Two upright supports on top of a solar tracker's mast carry the horizontal axis on which its array tilts through 70 degrees. Each stands on a flat steel plate whose top lies 65 mm below the axis and which extends 70 mm to either side of it. Each holds a flanged bronze bush for a 25 mm pin: 32 mm outside, 16.5 mm long under a flange of 39 mm. The drive's full push, the array's weight and a 20 m/s wind that acts off centre together load one support with up to 12 kN, in any direction square to the axis. The two bores must line up. It works outdoors, and we make 40 a year.

With 12 kN acting 65 mm above the plate, the ear is a short cantilever, and plain plate does the job. I cut it by laser from 15.88 mm S355 and weld it to the plate. The thickness is just under the bush's 16.5 mm shank, so the bush is held over the ear's full width.

The foot is 90 mm wide. Bending there is 12,000 x 65 / 21,400 = 36 MPa, so stiffness and weld length set the size, not strength. The sides stand straight for 40 mm and then taper to a head of 30 mm radius. That leaves 14 mm of steel round the bore and a full seat for the 39 mm flange.

Welding pulls the ears out of line. The 32 H7 bore is therefore finished afterwards, through both ears in one stroke, and the bushes are pressed in last.

The model, in CadQuery:

```python
"""Fork ear."""

import math
import cadquery as cq


def polar(r, angle):
    return r * math.cos(math.radians(angle)), r * math.sin(math.radians(angle))


EAR_RISE = 65
EAR_T = 15.88
EAR_W = 90
EAR_R = 30
EAR_SHOULDER = 40
TILT_BUSH = (32, 20, 39, 3.5)  # outside, length, flange, flange thickness
EAR_BORE = TILT_BUSH[0]

shoulder = EAR_SHOULDER - EAR_RISE
ear = (
    cq.Workplane("XY")
    .moveTo(-EAR_W / 2, -EAR_RISE)
    .lineTo(EAR_W / 2, -EAR_RISE)
    .lineTo(EAR_W / 2, shoulder)
    .lineTo(*polar(EAR_R, 25))
    .threePointArc((0, EAR_R), polar(EAR_R, 155))
    .lineTo(-EAR_W / 2, shoulder)
    .close()
    .extrude(EAR_T)
    .faces(">Z")
    .workplane(origin=(0, 0, 0))
    .hole(EAR_BORE)  # H7, for the bush
)

result = ear
```
